With this screw the factory sets, and the owner later resets, the stiffness of a phone mount's arm. The datum is the plane where its head meets the uppermost spring.

- Three disc springs, 8 mm outside, 3.2 mm bore and 1.65 mm high together, lie under it on a 0.6 mm washer, in a recess of 8.6 mm diameter.
- The axle's end lies 2.25 mm below the datum. It has an M3 thread 8 mm deep in a hole drilled to 10 mm.
- At the right setting the springs push back with 357 N.
- It must be free to turn further in as the hinge wears.
- It must keep its setting while the arm swings.
- Tool: a common 2.5 mm hexagon key.
- The head is in plain sight in bathrooms and kitchens.
- 200,000 pieces a year.

The screw sets a spring force, so it must never run up against a shoulder: a plain M3 shank goes straight from the head into the axle. It is 8 mm long. Of that, 5.75 mm engage the thread, and 2.25 mm of thread remain ahead for later tightening. At M3's 5.03 mm² the 357 N give 71 MPa.

The head is 8.4 mm across, enough to cover the 8 mm springs and still enter the 8.6 mm recess. It is 2.3 mm high with a 0.5 mm rounded edge. The hexagon socket is 1.6 mm deep and leaves 0.7 mm of steel below it; round the shank that carries 357 / (π × 3 × 0.7) = 54 MPa.

Cold heading in C10C forms head and socket, and the thread is rolled. The head holds 117 mm³ of steel. Of the 2.65 mm wire that suits a rolled M3 thread, that is 21 mm or 8 diameters, and two blows upset only about 4.5. So a multi-station former starts from 3.5 mm wire, of which the head takes 12 mm or 3.5 diameters. It extrudes the shank down to 2.65 mm, upsets the head in two blows and punches the socket in another. Nickel keeps off rust. After plating, a nylon patch is fused onto the thread to hold the setting.

The part in CadQuery (millimetres):

```python
"""Hinge screw."""

import math

import cadquery as cq

LEAD_IN = 0.3
CAP_D, CAP_T, CAP_EDGE = 8.4, 2.3, 0.5
KEY_AF, KEY_DEPTH = 2.5, 1.6    # socket for an ISO 2936 key
M3 = 3
HINGE_SCREW_L = 8

screw = (
    cq.Workplane("XY")
    .circle(CAP_D / 2)
    .extrude(CAP_T)
    .faces(">Z")
    .edges()
    .fillet(CAP_EDGE)
    .faces("<Z")
    .workplane()
    .circle(M3 / 2)
    .extrude(HINGE_SCREW_L)
    .faces("<Z")
    .edges()
    .chamfer(LEAD_IN)
)
socket = (
    cq.Workplane("XY", origin=(0, 0, CAP_T))
    .polygon(6, KEY_AF / math.cos(math.pi / 6))
    .extrude(-KEY_DEPTH)
)

result = screw.cut(socket)
```
